Design the side fence that keeps a tote on a robot's belt. Left and right should be the same piece; 240 a year.

It stands on a rail of slotted aluminium profile, 40 mm wide and 774 long, with an 8 mm slot along the middle of its top that takes M8 slot nuts. Datum: middle of the rail's top. The belt's surface is 4 mm above it. At both ends a cap is held by one central M8 screw that reaches 17 mm in.

Light beams cross the deck at x = ±340, 20 mm above the rail. Their sensors are clamped to the fence's outer face, each by an M5 screw, and need some adjustment lengthwise.

A 50 kg tote that slides askew pushes with up to 150 N, at the fence's upper edge. No screw head may stand where the tote rubs.

Sensors that shift lengthwise ask for a slot, and a slotted 40 x 40 profile in 6063-T6 brings one on every face. It is sawn to 774 mm, like the rail below, and stands 36 mm above the belt.

Two M8 screws at x = ±200 hold it. Their heads lie inside the bottom slot and their threads go down into the rail's slot nuts. A 6.6 mm hole straight through the profile lets a 5 mm key reach each head from above, so the inner face stays clean. A push of 150 N at 40 mm height makes 6 N m. Over the 20 mm half width that is 300 N, which even one M8 screw holds.

An 8 mm hole at x = ±340 lets each beam through. Both guides are drilled, so one piece serves either side. The core is tapped M8, 22 mm deep, at both ends for the caps.

CAD program (OpenSCAD, mm):

```openscad
// Side guide. The origin is the middle of the profile, 20 above the rail's top.

$fn = 96;

PROFILE = 40;
CAP_T = 8;
CORE_D = 6.8;
SLOT = [[0, 4.1], [4.3, 4.1], [4.3, 10], [8, 10], [12.5, 5.5]];  // slot 8 of the 40 series: depth, half width
CORE_THREAD = 22;
SENSOR_IN = 55;
SIGHT_HOLE = 8;
DECK_HALF = 395;
GUIDE_SCREW_X = [-200, 200];
SIDES = [1, -1];
CLEAR_6 = 6.6;
eps = 0.1;

half = DECK_HALF - CAP_T;

module slot() {
    side = concat(
        [[PROFILE / 2 + eps, SLOT[0][1]]],
        [for (p = SLOT) [PROFILE / 2 - p[0], p[1]]]
    );
    polygon(concat(
        side,
        [for (i = [len(side) - 1 : -1 : 0]) [side[i][0], -side[i][1]]]
    ));
}

// The slotted profile, 40 wide.
module profile_section() {
    difference() {
        offset(r = 3) square(PROFILE - 6, center = true);
        for (turn = [0, 90, 180, 270])
            rotate(turn) slot();
        circle(d = CORE_D);
        for (x = SIDES, y = SIDES)
            translate([x, y] * (PROFILE - 10) / 2) circle(r = 2.5);
    }
}

difference() {
    rotate([90, 0, 90])
        linear_extrude(height = 2 * half, center = true)
            profile_section();

    for (s = SIDES)
        translate([s * (half - CORE_THREAD), 0, 0])
            rotate([0, s * 90, 0])
                cylinder(d = 8, h = CORE_THREAD + eps);

    for (x = GUIDE_SCREW_X)
        translate([x, 0, 0])
            cylinder(d = CLEAR_6, h = PROFILE + 2 * eps, center = true);

    for (s = SIDES)
        translate([s * (DECK_HALF - SENSOR_IN), 0, 0])
            rotate([90, 0, 0])
                cylinder(d = SIGHT_HOLE, h = PROFILE + 2 * eps, center = true);
}
```
